Needed 400 times a year, this short arm joins a handle post to a swivel on a machine's side, and must lock with the post forward, up or back. From its inner end, along the swivel axis, it enters a socket 16.1 mm square, with R2.05 corners, and 3 deep, turns on a 7.9 mm pin, and is clamped by a hand nut at 57 mm. The post, 15.8 mm round with a spigot 7.95 by 3, stands square to the axis at 49 mm, its shoulder 11 mm from the axis; two fixed ledges, 10 to 15 mm to either side of the axis, with tops 5 mm below it and reaching from 3 to 9 mm along it, must stop the swing at 90 degrees each way, and the post's tip takes 100 N from any side, 116 mm out.

The socket sets the section: a 16 mm square bar with R2 edges and 0.05 mm of play a side, so the locked post hardly rocks. I mill it from 6061-T6, which can be welded to an aluminium post and anodised with it.

A lug on the post's side, 10 mm wide, reaches 15 mm from the axis. Turned by 90 degrees, its flank lies on a ledge. It starts 3.5 mm from the arm's end, so it clears the socket's face by 0.5. When the arm is drawn out 3.5 mm to turn, 2 mm of lug still overlaps the ledge, so the stop works during the swing.

A stub 3 mm high, blended with R2, brings the weld clear of the bar. Its hole takes the post's spigot, and a 3 mm vent leads from there into the long bore, so that hot gas can escape during welding. The bore is reamed 8 mm right through.

The model, in FreeCAD:

```python
"""Arm."""

import FreeCAD as App
import Part
from FreeCAD import Vector

UP = Vector(0, 0, 1)
LEFT = Vector(-1, 0, 0)
SIDES = (-1, 1)
LEAD_IN = 0.4
OUTER_X = 72
ARM = 16
ARM_R = 2
POST_X = 129
POST_D = ARM - 0.2
STUB_H, BLEND_R = 3, 2
POST_SPIGOT_D = 8
POST_SPIGOT_L = 3
WELD_VENT_D = 3
ROOT_T = 8
SOCKET_H = 3
ROOT_X = OUTER_X + ROOT_T
PULL = SOCKET_H + 0.5
LUG_W = 10
LUG_L = 5.5
LUG_TIP = 15
LUG_R = 0.5
ARM_L = POST_X + ARM / 2 - ROOT_X
SPINDLE_D = 8


def drill(shape, point, out, d, depth):
    return shape.cut(Part.makeCylinder(d / 2, depth, point, out * -1))


def lead_in(shape, point, out, d, size=LEAD_IN):
    """Chamfers the mouth of a hole."""
    return shape.cut(Part.makeCone(d / 2 + size, d / 2, size, point, out * -1))


def fitting_bore(shape, point, out, d, depth):
    """Reamed or bored seat, with its lead-in."""
    return lead_in(drill(shape, point, out, d, depth), point, out, d)


def block(x, y, z):
    return Part.makeBox(x[1] - x[0], y[1] - y[0], z[1] - z[0], Vector(x[0], y[0], z[0]))


def lug():
    body = block((PULL, PULL + LUG_L), (-LUG_W / 2, LUG_W / 2), (0, LUG_TIP))
    corners = [e for e in body.Edges if abs(e.BoundBox.ZLength - LUG_TIP) < 1e-3]
    return body.makeFillet(LUG_R, corners)


half, post_x, run_out = ARM / 2, ARM_L - ARM / 2, ARM_L - ARM - BLEND_R

# half a turn, on the +x side
sweep_out = Part.makeCylinder(2 * ARM_R, 2 * ARM_R, Vector(0, 0, 0), UP, 180)
sweep_out = sweep_out.rotated(Vector(0, 0, 0), UP, -90)
sweep_out = sweep_out.cut(Part.makeTorus(2 * ARM_R, ARM_R))

# blends the post into the bar
stub = Part.makeCylinder(half + BLEND_R, 1, Vector(0, 0, -1))
stub = stub.fuse(Part.makeCylinder(POST_D / 2, STUB_H)).removeSplitter()
foot = [
    e for e in stub.Edges
    if isinstance(e.Curve, Part.Circle)
    and abs(e.Curve.Radius - POST_D / 2) < 1e-6
    and abs(e.CenterOfMass.z) < 1e-6
]
stub = stub.makeFillet(BLEND_R, foot)
stub = stub.common(block((-ARM, half), (-half, half), (-STUB_H, STUB_H + 1)))

arm = block((0, ARM_L), (-half, half), (-half, half))
arm = arm.makeFillet(ARM_R, [e for e in arm.Edges if abs(e.BoundBox.XLength - ARM_L) < 1e-3])
# the upper edges' rounding runs out under the post
arm = arm.fuse(block((run_out, ARM_L), (-half, half), (0, half))).removeSplitter()
for side in SIDES:
    arm = arm.cut(sweep_out.translated(Vector(run_out, side * (half + ARM_R), half - ARM_R)))
arm = arm.fuse(stub.translated(Vector(post_x, 0, half))).removeSplitter()
arm = arm.fuse(lug()).removeSplitter()
arm = drill(arm, Vector(post_x, 0, half + STUB_H), UP, POST_SPIGOT_D, POST_SPIGOT_L + 0.5)
arm = drill(arm, Vector(post_x, 0, half + STUB_H), UP, WELD_VENT_D, half + STUB_H)
arm = fitting_bore(arm, Vector(0, 0, 0), LEFT, SPINDLE_D, ARM_L)

result = arm.removeSplitter()
Part.show(result)
```
